Magnets keep the rear edge of a drone's hatch down against 9 N of suction in flight. Two discs are already in the hatch; this part carries the two that face them.
- Axes: x forward, y left, z up, in mm from the airframe's datum.
- All four magnets are discs of 10 x 3. A pair pulls with about 14 N.
- The pairs are centred at x = -64, y = ±20, where the skin's inner face lies at about z = 67. It slopes there by about 8° down to the rear and 28° down to the side, and the magnets lie square to it.
- The hatch's magnets end 3.3 inside that face. The facing ones should come close without touching.
- Support: a bonded ledge from x = -88 to -72, with its underside 1.64 inside the skin's inner face.
- Needed: 150 a year.

Each magnet sits forward of the ledge and tilts with the skin in two directions. Sintered PA12 makes both tilted seats and the curved bond face in one piece.

The base is a bar 50 mm wide, 13.5 mm long and 3.7 mm thick that follows the ledge's underside. The magnets pull upward with at most 28 N ahead of the ledge, which presses on the bond's front edge and pulls at its rear with only about 0.3 MPa.

From the bar two rounded lugs, 15 mm wide, reach forward under the magnets. Their pockets are 10.2 mm across, which leaves 0.1 mm all round for adhesive, and their floors lie 7 mm inside the skin. With a thin bond under it, a 3 mm magnet then ends about 0.65 mm short of its partner. But the ledge is 1.5 mm thick, so its top lies 0.14 mm inside the skin's inner face, and the loose hatch settles onto it. That leaves about 0.53 mm, which is more than the 0.3 mm or so by which sintered PA12 scatters. Floors at 6.5 mm would leave only about 0.03 mm: the magnets could touch and hold the hatch off its ledge. The lugs' rims lie 4 mm inside the skin for a like reason: at 3.5 mm they would be less than 0.1 mm under the settled hatch's magnets, which could land on them after a slight shift sideways. Even 1 mm apart, a pair keeps more than half of its 14 N, so two still outpull the 9 N of suction. The floor is 2 mm thick. Adhesive holds the magnet down: 14 N over its 78 mm² face is 0.18 MPa.

The model, in FreeCAD:

```python
"""Magnet holder. Bonded under the rear of the hatch's ledge, with the seats of two magnets."""

import math
import FreeCAD as App
import Part
from FreeCAD import Vector

UP = 1
GLUE = 0.1  # bond line
FIT = 0.14  # frames and ribs stand this far inside the skin
SEAM_Y, TIP_Y = 195, 1004
BODY_LINES = [
    (0, 558, -278, 373, 111, -0.14, 44, 1.2, 338, 77, 0.2, 30, 1.2),
    (30, 547, -262, 373, 104.5, -0.14, 30, 1.2, 338, 72.5, 0.2, 21, 1.2),
    (55, 517, -231, 363, 87, -0.13, 9, 1.1, 331, 60.5, 0.19, 7, 1.25),
    (75, 468, -206, 334, 62, -0.1, 2.8, 0.9, 309, 42, 0.14, 2.5, 1.35),
    (95, 403, -187, 283, 43.5, -0.05, 1.2, 0.6, 271, 25, 0.07, 1.1, 1.5),
    (120, 362, -172, 234, 35, -0.01, 0.7, 0.3, 231, 18.5, 0.01, 0.7, 1.6),
    (155, 337, -160, 208, 33, 0, 0.5, 0.2, 208, 17.5, 0, 0.5, 1.6),
]
ROOT_LINE = (SEAM_Y, 315, -105, 190, 32, 0, 0.5, 0.2, 190, 17, 0, 0.5, 1.6)
TIP_LINE = (TIP_Y, -110, -312, -164, 13.5, 0, 0.5, 0.05, -164, 7.5, 0, 0.5, 1.6)
ROOT_FILLET = 48  # the trailing edge curves back by this much from the elevon to the seam
HATCH_X = (-80, 382)
HATCH_HALF = 61
HATCH_LEDGE = 8
HATCH_FRAME = 1.5
HOLDER_T = 4  # the bar's thickness under the ledge, and two fits
MAGNET_D, MAGNET_H, MAGNET_AT = 10, 3, (HATCH_X[0] + 16, 20)  # two pairs hold over 14 N against 9 N of suction at the rear edge
MAGNET_ROOM = 1  # the lugs' rims lie a magnet and this much inside the skin, so that the settled hatch's magnets stay 0.5 clear
ELEVON_Y = 498


def wing_line(y):
    """The wing's section: straight from root to tip, but for the fillet of the trailing edge."""
    line = [a + (b - a) * (y - SEAM_Y) / (TIP_Y - SEAM_Y) for a, b in zip(ROOT_LINE, TIP_LINE)]
    line[2] -= ROOT_FILLET * (max(ELEVON_Y - y, 0) / (ELEVON_Y - SEAM_Y)) ** 2
    return line


def body_batten():
    """The body's rows and their slopes on a batten that is level at the centreline and runs into the wing."""
    rows = [*BODY_LINES, wing_line(SEAM_Y)]
    slopes = [[1] + [0] * 12 for _ in BODY_LINES] + [[b - a for a, b in zip(wing_line(SEAM_Y - 0.5), wing_line(SEAM_Y + 0.5))]]
    for _ in range(30):
        for i in range(1, len(rows) - 1):
            p, q = rows[i][0] - rows[i - 1][0], rows[i + 1][0] - rows[i][0]
            slopes[i] = [(3 * (q * (b - a) / p + p * (c - b) / q) - q * m - p * n) / (2 * (p + q)) for a, b, c, m, n in zip(*rows[i - 1 : i + 2], slopes[i - 1], slopes[i + 1])]
    return rows, slopes


BATTEN = body_batten()


def line_at(y):
    y = abs(y)
    if y >= SEAM_Y:
        return wing_line(y)
    rows, slopes = BATTEN
    i = sum(row[0] <= y for row in rows) - 1
    step = rows[i + 1][0] - rows[i][0]
    t = (y - rows[i][0]) / step
    return [(1 + 2 * t) * (1 - t) ** 2 * a + t * t * (3 - 2 * t) * b + step * t * (1 - t) * ((1 - t) * m - t * n) for a, b, m, n in zip(rows[i], rows[i + 1], slopes[i], slopes[i + 1])]


def half_line(line, side):
    """Nose, tail, crest, height, fullness, tail height and tail slope of the back or the belly."""
    return (*line[1:3], *(line[3:8] if side == UP else line[8:13]))


def rise(x, nose, tail, crest, height, full, end, slope):
    """Height of a half section: an elliptic nose, a reflexed run aft, and a rounded trailing edge."""
    if x > crest:
        s = min((x - crest) / (nose - crest), 1)
        return height * math.sqrt(1 - s * s) * (1 + full * s * s)
    run, edge = (crest - x) / (crest - tail), min(max((x - tail) / (end + 1), 0), 1)
    return (end + (height - end) * (1 - (3 - slope) * run**2 + (2 - slope) * run**3)) * math.sqrt(edge * (2 - edge))


def skin_z(x, y, side, out=0.0):
    """z of the skin's inner face over (x, y), or of a face that lies further out by `out`."""
    at = lambda x, y: rise(x, *half_line(line_at(y), side))
    lean = math.hypot(1, at(x + 0.5, y) - at(x - 0.5, y), at(x, y + 0.5) - at(x, y - 0.5)) if out else 1
    return side * (GLUE + at(x, y) + out * lean)


def curve(points):
    spline = Part.BSplineCurve()
    spline.interpolate(Points=points, Parameters=[float(k) for k in range(len(points))])
    return spline.toShape()


def steps(first, last, count):
    return [first + (last - first) * k / count for k in range(count + 1)]


def patch(xs, ys, side, inner, outer):
    """A slab that follows the skin over xs and ys, between two faces that lie so far out from its inner face."""
    sections = []
    for y in steps(*ys, 12):
        a, b = ([Vector(x, y, skin_z(x, y, side, out)) for x in steps(*xs, 14)] for out in (inner, outer))
        sections.append(Part.Wire([curve(a), Part.makeLine(a[-1], b[-1]), curve(b), Part.makeLine(b[0], a[0])]))
    return Part.makeLoft(sections, True, False, False, 8)


def skin_plane(x, y, side):
    """The plane that touches the skin's inner face there; its z points into the aircraft."""
    normal = Vector(skin_z(x + 1, y, side) - skin_z(x - 1, y, side), skin_z(x, y + 1, side) - skin_z(x, y - 1, side), -2).normalize() * side
    return App.Placement(Vector(x, y, skin_z(x, y, side)), App.Rotation(Vector(1, 0, 0), Vector(0, 1, 0), normal, "ZXY"))


seats = [skin_plane(MAGNET_AT[0], y, UP) for y in (MAGNET_AT[1], -MAGNET_AT[1])]

# bar under the ledge
rear = HATCH_X[0] - HATCH_LEDGE + 4
length, width = MAGNET_AT[0] - MAGNET_D / 2 - 1.5 - rear, 2 * MAGNET_AT[1] + MAGNET_D
slab = patch((HATCH_X[0] - 14, HATCH_X[1] + 14), (-HATCH_HALF - 12, HATCH_HALF + 12), UP, -HATCH_FRAME - HOLDER_T, -HATCH_FRAME - 2 * FIT)
bar = slab.common(Part.makeBox(length, width, 200, Vector(rear, -width / 2, 0)))

# lugs
r, z = (MAGNET_D + 5) / 2, MAGNET_H + MAGNET_ROOM
slot = Part.Wire([
    Part.makeLine(Vector(-MAGNET_D, -r, z), Vector(0, -r, z)),
    Part.Arc(Vector(0, -r, z), Vector(r, 0, z), Vector(0, r, z)).toShape(),
    Part.makeLine(Vector(0, r, z), Vector(-MAGNET_D, r, z)),
    Part.Arc(Vector(-MAGNET_D, r, z), Vector(-MAGNET_D - r, 0, z), Vector(-MAGNET_D, -r, z)).toShape(),
])
lug = Part.Face(slot).extrude(Vector(0, 0, MAGNET_H + 2))
holder = bar.fuse([lug.transformed(seat.toMatrix()) for seat in seats]).removeSplitter()

# magnet seats
magnet = Part.makeCylinder(MAGNET_D / 2 + GLUE, 2 * MAGNET_H + MAGNET_ROOM)
result = holder.cut([magnet.transformed(seat.toMatrix()) for seat in seats]).removeSplitter()
Part.show(result)
```
